Design the tray that forms floor and side walls of a 60 kg rack UPS. Datum: middle of its lower front edge, x right, y rearward, z up, in mm. It is 432 wide and 683 long; the cover's top is at z 174.

Mating holes on both walls (y/z):
- rack ears, M5: 48/13, 48/161, 78/36.5, 78/137.5
- rail cleats, M4: 435 and 455/24.5 and 58.5
- cover, M3: 189, 376, 520/160
- end panels, 3.3: 9/20.5, 9/153.5, 671/14, 671/160
- bezel hooks: 11–18/29.5–54.5 and 119.5–144.5

Right wall, battery bay, 3.3: 130, 364, 560/16; 110, 320, 548/83; 618/106. Left wall, tower foot, M3: 189/14.

Floor (x/y), 3.3: −185, −28, 80, 185/11; 17/60, 230, 400, 570; −170, 10, 162/671. Boards, M3, 10 up: −198 and −10/54, 144, 214, 282, 300, 390, 460, 528, 546, 624; −104/210, 456, 624; −140/546.

Ears and cleats lie flat and carry the weight. Indoors, 40 °C; 4,000 yearly.

Everything in the UPS hangs on this tray, so I fold floor and walls from one sheet of DC01 steel, with no seam in the path of the weight. It has over seventy holes of several kinds, which a laser cuts without a die. Powder coat keeps off rust.

The walls are 173 mm high and hardly loaded. Were the tray held only at its ends, 589 N × 683 mm / 8 = 50 N·m would bend two walls of 1.5 × 173² / 6 = 7,480 mm³ each: under 4 MPa.

The countersinks therefore decide the gauge. Those for the cover's 5 mm screw heads are 0.85 mm deep, and 1.5 mm sheet leaves 0.65 mm under them. The rivets are countersunk too, because the ears lie over four of them.

A thin wall holds no useful thread, so ears, cleats and boards get clinched nuts and standoffs, in holes of 6.4, 5.4 and 4.2 mm. Four windows of 7 × 25 mm take the bezel's hooks.

The part in CadQuery (millimetres):

```python
"""Chassis."""

import cadquery as cq

BOTH = (-1, 1)
CLEARANCE = {3: 3.4, 4: 4.5, 5: 5.5}
CLINCH_HOLE = {3: 4.2, 4: 5.4, 5: 6.4}
FLUSH_HOLE, FLUSH_HEAD = 3.3, 5
RIVET_HEAD = 4.7
WIDTH, HEIGHT, DEPTH = 432, 174, 683
CHASSIS_T = 1.5  # sheet gauge
SIDE, MID = WIDTH / 2, HEIGHT / 2
WALL_H = HEIGHT - 1
COVER_SCREW_Y, COVER_SCREW_Z = (189, 376, 520), 160
CATCH_RISE = 45
CATCH_H = 25
CATCH_Y = (11, 18)
EAR_HOLES = ((48, 74), (78, 50.5))
CLEAT_Y, CLEAT_Z, CLEAT_HOLES = 445, 41.5, (20, 34)
PARTITION_X = 7
ROOF_TAB_AT = (618, 106)
FAN_X = -104
RECTIFIER_Y = 168
INVERTER_Y = 414
POWER_HOLES = [(94 * s, y) for s in BOTH for y in (-114, -24, 46, 114)] + [(0, 42)]
INPUT_Y = 588
INPUT_HOLES = [(94 * s, y) for s in BOTH for y in (-42, 36)] + [(-36, -42), (0, 36)]

BOARD_HOLES = ((RECTIFIER_Y, POWER_HOLES), (INVERTER_Y, POWER_HOLES), (INPUT_Y, INPUT_HOLES))
FLOOR_STANDOFFS = [(FAN_X + u, y + v) for y, holes in BOARD_HOLES for u, v in holes]

# Places on the walls are (y, z); places on the floor are (x, y)
WALL_RIVETS = [(9, MID + s * 66.5) for s in BOTH] + [(DEPTH - 12, MID + s * 73) for s in BOTH]
BAY_RIVETS = [(y, 16) for y in (130, 364, 560)] + [(y, 83) for y in (110, 320, 548)] + [ROOF_TAB_AT]
FLOOR_RIVETS = (
    [(x, 11) for x in (-185, -28, 80, 185)]
    + [(PARTITION_X + 10, y) for y in (60, 230, 400, 570)]
    + [(x, DEPTH - 12) for x in (-170, 10, 162)]
)
FLUSH_SCREWS = [(y, COVER_SCREW_Z) for y in COVER_SCREW_Y]
EAR_SEATS = [(y, MID + s * rise) for y, rise in EAR_HOLES for s in BOTH]


def countersink(body, plane, spots, head):
    """Countersunk holes, sunk from the plane into the body."""
    return (
        body.copyWorkplane(cq.Workplane(plane))
        .pushPoints(spots)
        .cskHole(FLUSH_HOLE, head, 90, depth=2)
    )


# Bent sheet: a floor and two walls
inside = (
    cq.Workplane("XY")
    .box(WIDTH - 2 * CHASSIS_T, DEPTH, WALL_H - CHASSIS_T, centered=(True, False, False))
    .edges("|Y and <Z")
    .fillet(CHASSIS_T)
    .translate((0, 0, CHASSIS_T))
)
chassis = (
    cq.Workplane("XY")
    .box(WIDTH, DEPTH, WALL_H, centered=(True, False, False))
    .edges("|Y and <Z")
    .fillet(2 * CHASSIS_T)
    .cut(inside)
)

# windows for the bezel's hooks
windows = (
    cq.Workplane("YZ")
    .pushPoints([(sum(CATCH_Y) / 2, MID + s * CATCH_RISE) for s in BOTH])
    .rect(CATCH_Y[1] - CATCH_Y[0], CATCH_H)
    .extrude(SIDE + 1, both=True)
)
chassis = chassis.cut(windows)

# Rivets and flush screws
for s in BOTH:
    wall = cq.Plane(origin=(s * SIDE, 0, 0), xDir=(0, s, 0), normal=(s, 0, 0))
    chassis = countersink(chassis, wall, [(s * y, z) for y, z in WALL_RIVETS], RIVET_HEAD)
    chassis = countersink(chassis, wall, [(s * y, z) for y, z in FLUSH_SCREWS], FLUSH_HEAD)
right = cq.Plane(origin=(SIDE, 0, 0), xDir=(0, 1, 0), normal=(1, 0, 0))
chassis = countersink(chassis, right, BAY_RIVETS, RIVET_HEAD)
underside = cq.Plane(origin=(0, 0, 0), xDir=(1, 0, 0), normal=(0, 0, -1))
chassis = countersink(chassis, underside, [(x, -y) for x, y in FLOOR_RIVETS], RIVET_HEAD)

# Clinch holes through both walls
ear_holes = (
    cq.Workplane("YZ")
    .pushPoints(EAR_SEATS)
    .circle(CLINCH_HOLE[5] / 2)
    .extrude(SIDE + 1, both=True)
)
cleat_holes = (
    cq.Workplane("YZ")
    .center(CLEAT_Y, CLEAT_Z)
    .rarray(*CLEAT_HOLES, 2, 2)
    .circle(CLINCH_HOLE[4] / 2)
    .extrude(SIDE + 1, both=True)
)
chassis = chassis.cut(ear_holes).cut(cleat_holes)

# for the foot of the tower kit
foot_hole = (
    cq.Workplane("YZ", origin=(-SIDE, COVER_SCREW_Y[0], HEIGHT - COVER_SCREW_Z))
    .circle(CLEARANCE[3] / 2)
    .extrude(4)
)
chassis = chassis.cut(foot_hole)

# Standoffs of the floor boards
standoff_holes = (
    cq.Workplane("XY")
    .pushPoints(FLOOR_STANDOFFS)
    .circle(CLINCH_HOLE[3] / 2)
    .extrude(4, both=True)
)
chassis = chassis.cut(standoff_holes)

result = chassis
```
